- The spray bar at the end of a disinfection robot's arm. It feeds three mist nozzles and is also the beam between the two arms that tilt it by ±90°.
- Datum: the bar's middle.
- Tilting arms: each end is bonded into a pocket 20.4 square and 5 deep. The pocket floors are 172 apart, with a 16 mm opening in the centre of each.
- Nozzles: three, G1/8 male, 5.5 of thread, evenly spaced over 120 or more and all facing forward.
- Supply: one G1/8 union with a 6 mm hose, entering at right angles to the nozzles.
- Liquid: chlorine disinfectant at 6 bar, about 0.55 L/min in all.
- All three nozzles must spray alike.
- It must be possible to flush and clean the inside.
- 5 a year.

Chlorine at 6 bar rules the material, and PVC bears it. Square bar gives flat faces for the fittings to seal on and cannot turn in the arms' pockets, so I saw 171.2 mm of 20 mm bar. That leaves 0.4 mm at each pocket floor.

One 7.2 mm bore runs right through, drilled from both ends. Its 41 mm² is far more than three fine mist jets need, so pressure is nearly the same at each nozzle. Both ends are tapped G1/8 and plugged. With the plugs out through the arms' openings, the bore can be brushed from end to end. The plugs must have an internal hexagon: a 13 mm outside one is 15 mm over its corners, and no socket fits round it in a 16 mm opening.

The nozzle ports lie at −66, 0 and 66 mm on the front. The inlet is on top at 33 mm, midway between two nozzles.

Full thread is 6.4 mm deep, which is just the wall between face and bore, and takes the 5.5 mm fittings. The core drill goes on to 11 mm and opens each port into the bore.

The part in CadQuery (millimetres):

```python
"""Manifold."""

import cadquery as cq

SIDES = (-1, 1)  # left, right
G_EIGHTH = (9.73, 0.907)
PRINT_PLAY = 0.4
HEAD_SERVO_Y = 80
NOZZLE_Y = (-66, 0, 66)
MANIFOLD, MANIFOLD_BORE, PORT_DEPTH, PORT_DRILLED = 20, 7.2, 6.4, 11
HORN_H = 6

YOKE_Y = HEAD_SERVO_Y + HORN_H
MANIFOLD_END = YOKE_Y - PRINT_PLAY
NOZZLE_PORTS = cq.Workplane("YZ", origin=(MANIFOLD / 2, 0, 0))
INLET_PORT = cq.Workplane("XY", origin=(0, NOZZLE_Y[-1] / 2, MANIFOLD / 2))
END_PORTS = [
    cq.Workplane(cq.Plane((0, s * MANIFOLD_END, 0), (1, 0, 0), (0, s, 0))) for s in SIDES
]


def make_manifold():
    """Six G1/8 ports (ISO 228) on one bore. PVC, which bears chlorine.
    The nozzles face +x, the bar's front; +z is the top."""
    core = round(G_EIGHTH[0] - G_EIGHTH[1], 1)
    part = (
        cq.Workplane("XY")
        .box(MANIFOLD, 2 * MANIFOLD_END, MANIFOLD)
        .faces("<Y")
        .workplane()
        .hole(MANIFOLD_BORE)
    )
    for d, depth in ((G_EIGHTH[0], PORT_DEPTH), (core, PORT_DRILLED)):
        part = part.copyWorkplane(NOZZLE_PORTS).pushPoints([(y, 0) for y in NOZZLE_Y]).hole(d, depth)
        for port in [INLET_PORT] + END_PORTS:
            part = part.copyWorkplane(port).pushPoints([(0, 0)]).hole(d, depth)
    return part


result = make_manifold()
```
